The turning beam of a glass lifter is built on this piece, which joins its arm guides to the shaft and to the crank that drives it. Positions are (x, z) from the rotation axis, in mm.
- Four guides, 50.8 square and 400 long, run along x at z = ±60 and ±110.8. Their backs lie in one plane.
- A hub boss with a 48 neck stands on the axis.
- Two ribs, 6.35 thick, lie along z = 0 from the boss to x = ±87.
- A crank pin with a 24 spigot stands at (-168, 85). A cylinder loads it with 7.5 kN, 95 behind the guides' backs.
- A fixed plate of 152 radius faces the guides, 12.3 behind them.
- All these are welded on, except the fixed plate. 60 a year, indoors.

Only 12.3 mm lies between guides and fixed plate, so this has to be a flat plate. Laser-cut S355 of 9.53 mm leaves 2.8 mm of running clearance.

The disc is 300 mm across. Its edge passes the outer guides' far sides, at 136 mm, so all four guides can be welded to it.

The crank pin must swing round the outside of the fixed plate, so an ear reaches out to it, with a 32 mm radius round the pin. The cylinder pulls 95 mm behind the guides and tries to twist the ear. The pin stands almost on the seam between the two upper guides, so both back the ear up to its tip. The ear's sides spread out to meet the disc on a wide root.

Both round holes have 0.2 mm of play and locate boss and crank pin for welding.

The part in FreeCAD (millimetres):

```python
"""Carrier disc, drawn flat: y here is the brief's z, and z runs from the guides' backs toward the fixed plate."""

import math
import FreeCAD as App
import Part
from FreeCAD import Vector

T10 = 9.53
TAB_PLAY = 0.2
CARRIER_D = 300
CRANK = (-168, 85)
CRANK_EAR = 32
CRANK_SPIGOT = 24
SEAL_D = 48


def polar(radius, angle):
    return radius * math.cos(math.radians(angle)), radius * math.sin(math.radians(angle))


def hole(d, centre):
    return Part.makeCylinder(d / 2, T10 + 2, Vector(*centre, -1))


def tangent(origin, centre, radius, side):
    """Where a line from origin touches a circle, on its left (1) or right (-1)."""
    towards = math.degrees(math.atan2(origin[1] - centre[1], origin[0] - centre[0]))
    x, y = polar(radius, towards - side * math.degrees(math.acos(radius / math.dist(origin, centre))))
    return centre[0] + x, centre[1] + y


def lobe(upper, lower, centre, radius):
    """A face from two corners out to a round nose, and back."""
    a, b = tangent(upper, centre, radius, 1), tangent(lower, centre, radius, -1)
    x, y = polar(radius, math.degrees(math.atan2(centre[1], centre[0])))
    tip = centre[0] + x, centre[1] + y
    upper, a, tip, b, lower = [Vector(*p, 0) for p in (upper, a, tip, b, lower)]
    rim = [
        Part.LineSegment(upper, a).toShape(),
        Part.Arc(a, tip, b).toShape(),
        Part.LineSegment(b, lower).toShape(),
        Part.LineSegment(lower, upper).toShape(),
    ]
    return Part.Face(Part.Wire(rim))


reach, angle = math.hypot(*CRANK), math.degrees(math.atan2(CRANK[1], CRANK[0]))
spread = math.degrees(math.acos((CARRIER_D / 2 - CRANK_EAR) / reach)) - 15

ear = lobe(
    polar(CARRIER_D / 2 - 5, angle + spread), polar(CARRIER_D / 2 - 5, angle - spread), CRANK, CRANK_EAR
).extrude(Vector(0, 0, T10))

# The cylinder's seam is turned into the ear, so the rim stays one face
disc = Part.makeCylinder(CARRIER_D / 2, T10)
disc.rotate(Vector(0, 0, 0), Vector(0, 0, 1), angle)
disc = disc.fuse(ear).removeSplitter()
disc = disc.cut(hole(SEAL_D + TAB_PLAY, (0, 0)))
disc = disc.cut(hole(CRANK_SPIGOT + TAB_PLAY, CRANK))

result = disc
Part.show(result)
```
